Combustion air for a wood stove must climb the inside of the firebox's front right corner, shielded from the fire, to a cross duct that washes the glass. Sizes are from the firebox's centre line, front face and hearth. The floor's top is at 106 mm, the side wall's inside at 299 mm right and the front plate's inside at 5 mm back. The air comes up through a floor port spanning 234 to 293 mm right and 11 to 44 mm back, about 1,940 mm2, and the riser should not throttle it. The cross duct's rear face is 48 mm back, and its entry, from 228 mm right to the wall, reaches up to 460 mm. Inside, this duct is 39 mm deep from the front plate; its roof is at 508 mm, and its floor slopes up from 431 mm at the front lip to 454 mm at the rear. The loading opening ends at 206 mm right, and firebricks start 53 mm back. One is needed per stove, 2,000 a year.

The firebox's corner already gives two walls of the duct, so this piece supplies only the other two: an angle of 3 mm S235, laser-cut, bent once and welded to the floor, the side wall, the front plate and the cross duct.

Its outside stands 228 mm right and 48 mm back. The clear section is 68 x 40 mm, 2,720 mm2, or 1.4 times the port. The way out is tighter: all the air must turn over the leg that runs to the front plate. Cut square at 460 mm, this leg would end 48 mm under the cross duct's roof and leave 48 x 39 mm, 1,870 mm2, 4% less than the port, and so throttle it. Its top is therefore cut on a slope, from 460 mm at the bend down to 435 mm at the front plate. Over the leg's 37 mm flat this adds 460 mm2 and gives 2,330 mm2, 1.2 times the port, and the edge still stands above the cross duct's floor. The angle stays 22 mm clear of the loading opening and 5 mm clear of the bricks.

It is 354 mm high and ends at 460 mm, at the top of the cross duct's entry. The inside bend radius is 3 mm, one thickness. Mild steel faces the fire here, but the incoming air cools its other side.

CAD program (CadQuery, mm):

```python
"""Front riser. x = 0 is its outside, 228 mm right of the firebox's centre line; y = 0 is the firebox's front face; z = 0 is the floor's top, 106 mm above the hearth."""

import cadquery as cq

PLATE = 5
DUCT = 3
FLOOR_T = 6
BOX_X = 304
WALL_X = BOX_X - PLATE
FLOOR_Z = 100
BED_Z = FLOOR_Z + FLOOR_T
RISER_X = 228
RISER_Y = 48
RISER_Z = 460
LEG_Z = 435  # top of the leg at the front plate

# The section of a bent sheet, with an inside radius of one thickness
riser = (
    cq.Workplane("XY")
    .moveTo(WALL_X - RISER_X, RISER_Y)
    .lineTo(2 * DUCT, RISER_Y)
    .tangentArcPoint((0, RISER_Y - 2 * DUCT), relative=False)
    .lineTo(0, PLATE)
    .lineTo(DUCT, PLATE)
    .lineTo(DUCT, RISER_Y - 2 * DUCT)
    .tangentArcPoint((2 * DUCT, RISER_Y - DUCT), relative=False)
    .lineTo(WALL_X - RISER_X, RISER_Y - DUCT)
    .close()
    .extrude(RISER_Z - BED_Z)
)

# The leg's top slopes down to the front plate, so that the air can turn over it into the cross duct
slope = (
    cq.Workplane("YZ")
    .moveTo(PLATE, LEG_Z - BED_Z)
    .lineTo(RISER_Y - 2 * DUCT, RISER_Z - BED_Z)
    .lineTo(PLATE, RISER_Z - BED_Z)
    .close()
    .extrude(DUCT)
)

result = riser.cut(slope)
```
